Where the cable leaves a small servo it must be gripped and protected from the edge of the case. The cable is three separate cores, each 1.3 mm across, lying side by side at a pitch of 1.35 mm.

Set x = 0 at the case's end face, x inward, and z = 0 at the flat metal face that closes the opening from above. The opening is a notch in a 1 mm plastic wall, 5.8 mm wide and 2.7 deep. Behind the wall is a pocket 8 mm wide, 1 mm long and equally deep. The cores run at z -1.45.

Outside, up to 2 mm is free, but nothing there may stand above z = 0, or the servo will not enter its tray. Users tug on the cable and bend it sharply. The case closes by screws. 20,000 a year, dry use.

Closing the case can do the gripping, so the part is soft: moulded NBR. Its waist fills the notch's width but stands 3.1 mm high in the 2.7 mm depth. The screws squeeze out that 0.4 mm and press the rubber on the cores.

The passage is one flat slot, 4.0 x 1.3 mm, as wide as three cores at their pitch. A side core in the mould forms it.

Against a tug, a flange 7.4 mm wide and 0.8 mm thick sits in the pocket behind the wall. Outside, the nose starts at the same 7.4 mm, so it overlaps the notch's sides and the part cannot slip inward either. It narrows to 5.8 mm over a length of 1.5 mm. With 0.8 mm of rubber above and below the cores the nose is 2.9 mm high, and its top lies level with z = 0, as the tray demands.

CAD program (build123d, mm):

```python
"""Grommet. Its waist lies in the bottom cover's notch, under the middle case; x = 0 is the case's end face,
and z = 0 is here the axis of the cores, 1.45 below the metal face from which the brief counts"""

from build123d import *

WALL = 1.0
BASE_Z = 0.4
BAND_Z0 = 3.9
FLOOR_Z = BASE_Z + WALL
FLOOR_SINK = 0.2
CORE_D = 1.3  # three cores of 22 AWG
GROMMET_W, GROMMET_WALL, GROMMET_LIP, GROMMET_NOSE = 5.8, 0.8, 0.8, 1.5  # the nose is low enough to enter a tray of 41 x 20.5
GROMMET_SQUEEZE = 0.4
GROMMET_NOTCH_H = BAND_Z0 - FLOOR_Z + FLOOR_SINK


def grommet_passage():
    with BuildSketch(Plane.YZ) as passage:
        SlotOverall(3 * CORE_D + 0.1, CORE_D)
    return passage.sketch


lips, height = GROMMET_W + 2 * GROMMET_LIP, GROMMET_NOTCH_H + GROMMET_SQUEEZE
with BuildPart() as grommet:
    for x, width in ((0, lips), (-GROMMET_NOSE, GROMMET_W)):
        with BuildSketch(Plane.YZ.offset(x)):
            RectangleRounded(width, CORE_D + 2 * GROMMET_WALL, 1)
    loft(ruled=True)
    with BuildSketch(Plane.YZ):
        Rectangle(GROMMET_W, height)
    extrude(amount=WALL)
    with BuildSketch(Plane.YZ.offset(WALL)):
        RectangleRounded(lips, height, 0.5)
    extrude(amount=GROMMET_LIP)
    extrude(grommet_passage(), amount=5, both=True, mode=Mode.SUBTRACT)

result = grommet.part
```
